A shaft is needed to carry the roll drive along a robot's forearm, from a gear at the elbow to a reducer's input near the wrist. Another shaft, 30 mm across, turns inside it at a different speed. Positions are from the motors' mounting face.

- Gear: 49 mm bore, ending at 122 mm. The shaft may begin at 90 mm, since another hub fills the bore before that. It must sit tight.
- Reducer input: 49 mm bore from 771 to 801 mm, where the shaft must end. It is pushed on when the forearm is already closed.
- Both bores have keyways for keys 5 × 5 × 16 mm, reaching 26.8 mm from the axis.
- Forearm: 118 mm bore, narrowing to 72 mm near the gear.
- Torque 48 N m peak in both directions, at 1,250 rpm, with little twist.

200 a year, in a greased, closed tube.

Drawn tube comes straight and nearly finished. I take 50 × 5 mm in S355, saw it to 711 mm and grind only the ends. The 40 mm bore leaves 5 mm round the inner shaft.

Twist is small: 48,000 × 711 / (80,000 × 362,000) = 0.0012 rad, or 0.07°, and the reducer divides it further.

The two ends differ because they are joined differently. At the gear the shaft is 49.04 mm over 34 mm, a press fit. At the reducer it is 48.96 mm over 32 mm, so the input slides on over its key.

Each end has a closed keyway 3 mm deep, at 102 and 786 mm. The key's flank bears 48 / 0.0245 = 1,960 N on about 3 × 11 mm, or 59 MPa, which S355 takes without hardening.

The weak spot is the wall under the keys: 24.5 − 3 − 20 = 1.5 mm. It carries no key pressure directly, but it is where a fatigue crack would start.

CAD program (FreeCAD, mm):

```python
"""Outer shaft."""

import FreeCAD as App
import Part
from FreeCAD import Vector

PRESS, SLIP = 0.02, 0.04  # on and off a shaft's diameter
KEY_WIDTH = 5
KEY_LENGTH = 16
KEY_SUNK = 3
REDUCER_LENGTH = 85
MOTOR_FACE = 150
OUTER_SHAFT = (50, 40, 49)  # stock, bore, ground ends
ROLL_FACE = 1036
EDGE = 0.4


def key_seat(diameter, z):
    """Closed keyway on a shaft's +X side."""
    x = diameter / 2 - KEY_SUNK
    r = KEY_WIDTH / 2
    h = (KEY_LENGTH - KEY_WIDTH) / 2
    outline = Part.Wire([
        Part.LineSegment(Vector(x, r, z - h), Vector(x, r, z + h)).toShape(),
        Part.Arc(Vector(x, r, z + h), Vector(x, 0, z + h + r), Vector(x, -r, z + h)).toShape(),
        Part.LineSegment(Vector(x, -r, z + h), Vector(x, -r, z - h)).toShape(),
        Part.Arc(Vector(x, -r, z - h), Vector(x, 0, z - h - r), Vector(x, r, z - h)).toShape(),
    ])
    return Part.Face(outline).extrude(Vector(KEY_SUNK + 1, 0, 0))


stock, bore, journal = OUTER_SHAFT
start, end = 90, ROLL_FACE - REDUCER_LENGTH - MOTOR_FACE
first, last = 34, 32
keys = (102, end - 15)

r_bore = bore / 2
r_stock = stock / 2
r_first = (journal + 2 * PRESS) / 2
r_last = (journal - SLIP) / 2

# The half section as (radius, z), with the end edges chamfered
points = [
    (r_bore + EDGE, start),
    (r_first - EDGE, start),
    (r_first, start + EDGE),
    (r_first, start + first),
    (r_stock, start + first),
    (r_stock, end - last),
    (r_last, end - last),
    (r_last, end - EDGE),
    (r_last - EDGE, end),
    (r_bore + EDGE, end),
    (r_bore, end - EDGE),
    (r_bore, start + EDGE),
]
half_section = Part.Face(Part.makePolygon([Vector(r, 0, z) for r, z in points + points[:1]]))
shaft = half_section.revolve(Vector(0, 0, 0), Vector(0, 0, 1), 360)
shaft = shaft.cut([key_seat(journal, z) for z in keys])

result = shaft
Part.show(result)
```
